A rocker pushes our grinder's workhead at each cutting edge. This part holds its pivot, reaching from a yoke toward the head. Sizes in mm from the pivot axis at spindle height; x points away from the head.

- Rocker: its 16 pin points down and turns 2.5° each way in two needle cups, 22 outside and 14 long. The rocker's sole is at z -26 and reaches x 49; a 1 thick washer lies under it.
- Yoke: flat top at z -39, end face at x 50, M12 thread at x 95, wall at y 19.
- Rocker spring: 8 across, 33 N, seated at x 52, y -28, z -18.
- Room: the head comes within 18 of the axis; a post's top lies at z -56 beyond x 28.

The head pushes the rocker toward the yoke at z 0 with 324 / cos 45° + 50 = 508 N (spring and grinding), up to 55 to one side of the pivot. A cam, 122.5 to the other side, pushes the rocker the same way with 508 x 55 / 122.5 = 228 N, so the pivot takes 736 N. Dry dust; 60 yearly.

The pivot has to sit low, under the rocker, while the arm is screwed down on top of the yoke. So the arm is stepped: an eye from z -55 to -27, and a body from -39 to -1.

- **Heel:** the step's face bears on the yoke's end and takes the 736 N directly. The screw only holds the arm down, so its 16 mm shank has a loose 16.5 mm hole.
- **Eye:** 28 mm deep for both needle cups, with 5 mm of steel round the 22 mm bore at the nose. The nose ends 16 mm from the axis, clear of the head.
- **Step:** only 12 mm of height is shared there, over a width of 53. Bending is 736 x 39 / 1,272 = 23 MPa.
- **Ear:** it reaches y -36 and has a pocket 2 mm deep, which keeps the rocker spring in place.

Sixty a year are milled from C45 flat bar and bored.

The part in CadQuery (millimetres):

```python
"""Pivot arm. It is screwed down on the yoke with its heel against the yoke's end, and carries the rocker's pivot close to the head.

The origin is on the screw's axis at spindle height; the pivot axis lies at x = -95.
"""

import cadquery as cq

TABLE_Z = 1003
CENTRE_Z = 1190
ARM_X = 173
PIVOT_X, PIVOT_D, PIVOT_BEARING, PIVOT_WASHER = 78, 16, (22, 14), (28, 1)  # the rocker's pivot; outside and width of a needle cup HK 1614 and of the thrust washer
ROCKER_SPRING_AT = (28, -28, -18)
ROCKER_SPRING_L = 24


def prism(outline, zs):
    """An upright prism through corners of (x, y), or (x, y, r), where r rounds the corner."""
    height = zs[1] - zs[0]
    body = cq.Workplane("XY", origin=(0, 0, zs[0])).polyline([p[:2] for p in outline]).close().extrude(height)
    for x, y, r in (p for p in outline if len(p) == 3):
        corner = cq.selectors.NearestToPointSelector((x, y, zs[0] + height / 2))
        body = body.edges("|Z").edges(corner).fillet(r)
    return body


def reamed(d, place, depth):
    """A fitting bore upwards from place, with a lead-in at each open end."""
    r, lead = d / 2, 0.5
    profile = [(0, 0), (r + lead, 0), (r, lead), (r, depth - lead), (r + lead, depth), (0, depth)]
    return cq.Workplane("XZ", origin=place).polyline(profile).close().revolve(360, (0, 0), (0, 1))


def both(half, middle=0):
    return middle - half, middle + half


YOKE_ZS = (108, 131.5, 148, 185)
YOKE_XS = (128, ARM_X + 23)
ARM_SCREW_D = 16
SPRING_POCKET_D = 8.5
ARM_ZS = (-16, -1)
ARM_W = 34
ARM_SOLE = YOKE_ZS[2] + TABLE_Z - CENTRE_Z
ARM_HEEL = YOKE_XS[0] - ARM_X
PIVOT_AT = cq.Vector(PIVOT_X - ARM_X, 0, 0)
ROCKER_ZS = (-26, -16, 10)
PIVOT_ZS = (ROCKER_ZS[0] - PIVOT_WASHER[1] - 2 * PIVOT_BEARING[1], ROCKER_ZS[0] - PIVOT_WASHER[1])  # of the arm's eye
ARM_STEPS = ((-ARM_X, ARM_HEEL), both(ARM_X), (PIVOT_ZS[1], 0)), ((ARM_HEEL, ARM_X), both(ARM_X), (PIVOT_ZS[0], ARM_SOLE))

half, nose = ARM_W / 2, PIVOT_AT.x - PIVOT_D
inner = [(nose, half, 15), (nose, -half, 15), (ARM_HEEL - 7, -half, 6.5), (ARM_HEEL - 7, -36), (ARM_HEEL + 10, -36, 3), (ARM_HEEL + 20, -half, 10)]

arm = prism([(22, -half, 3), (22, half, 3), *inner], ARM_ZS)
arm = arm.union(prism([(half, -half, 16), (half, half, 16), *inner], (PIVOT_ZS[0], ARM_ZS[0])))
for xs, ys, zs in ARM_STEPS:
    step = cq.Workplane("XY", origin=(xs[0], ys[0], zs[0])).box(
        xs[1] - xs[0], ys[1] - ys[0], zs[1] - zs[0], centered=False
    )
    arm = arm.cut(step)

screw_hole = cq.Workplane("XY").circle((ARM_SCREW_D + 0.5) / 2).extrude(ARM_SOLE)
pivot_bore = reamed(PIVOT_BEARING[0], PIVOT_AT + cq.Vector(0, 0, PIVOT_ZS[0]), 2 * PIVOT_BEARING[1])
spring_pocket = (
    cq.Workplane("YZ", origin=PIVOT_AT + cq.Vector(*ROCKER_SPRING_AT))
    .circle(SPRING_POCKET_D / 2)
    .extrude(ROCKER_SPRING_L)
)
arm = arm.cut(screw_hole).cut(pivot_bore).cut(spring_pocket)

result = arm
```
